Behind the three small motors in a robot's elbow there is a service opening, 148 x 140 mm with rounded corners. Fitters reach through it to unplug the motors. I need the lid.

The opening sits in a flat milled face that is at least 18 mm wide all round, in a cast aluminium housing. The housing can be tapped to suit your fixing. A flat rubber gasket, 1 mm thick, goes between and should be squeezed to about 0.8 mm. The lid rides on the moving arm, so keep it light. It carries no load. Outside there is coolant mist, and the elbow must reach IP54. Nothing inside touches the lid. We make 150 robots a year and would rather not pay for tooling.

Nothing pushes on this lid except its own gasket, so a flat plate is enough. Laser-cut 5052 aluminium needs no tooling, is light, and won't rust where the paint gets chipped.

It measures 184 x 176 mm, which covers the opening with an 18 mm rim. The 30 mm corner radius keeps the rim even round the rounded opening.

A lid leaks where it bows between screws. Six M6 screws, two on each short side and one in the middle of each long side, leave no gap over 90 mm, and the plate is 5 mm thick so that it stays flat across that distance. The holes are 6.6 mm and plain; cap heads on top are easy to reach with a key.

The blank is tumbled to take off the laser's burr, which would otherwise cut the gasket, and then painted.

The model, in FreeCAD:

```python
"""Hatch cover."""

import FreeCAD as App
import Part
from FreeCAD import Vector

CLEARANCE = {3: 3.4, 4: 4.5, 5: 5.5, 6: 6.6, 8: 9, 10: 11, 12: 13.5, 16: 17.5, 20: 22}  # ISO 273 medium


def grid(xs, ys):
    return [(x, y) for k, y in enumerate(ys) for x in list(xs)[::-1 if k % 2 else 1]]


LID = 5
HATCH_PLAN = (-92, -88, 92, 88, 30)
HATCH_SCREWS = [*grid((-83, 83), (-45, 45)), (0, 79), (0, -79)]

x0, y0, x1, y1, r = HATCH_PLAN
piece = Part.makeBox(x1 - x0, y1 - y0, LID, Vector(x0, y0, 0))
piece = piece.makeFillet(r, [e for e in piece.Edges if e.BoundBox.ZLength > LID / 2])

d = CLEARANCE[6]
holes = [Part.makeCylinder(d / 2, LID, Vector(x, y, 0)) for x, y in HATCH_SCREWS]
result = piece.cut(holes)
Part.show(result)
```
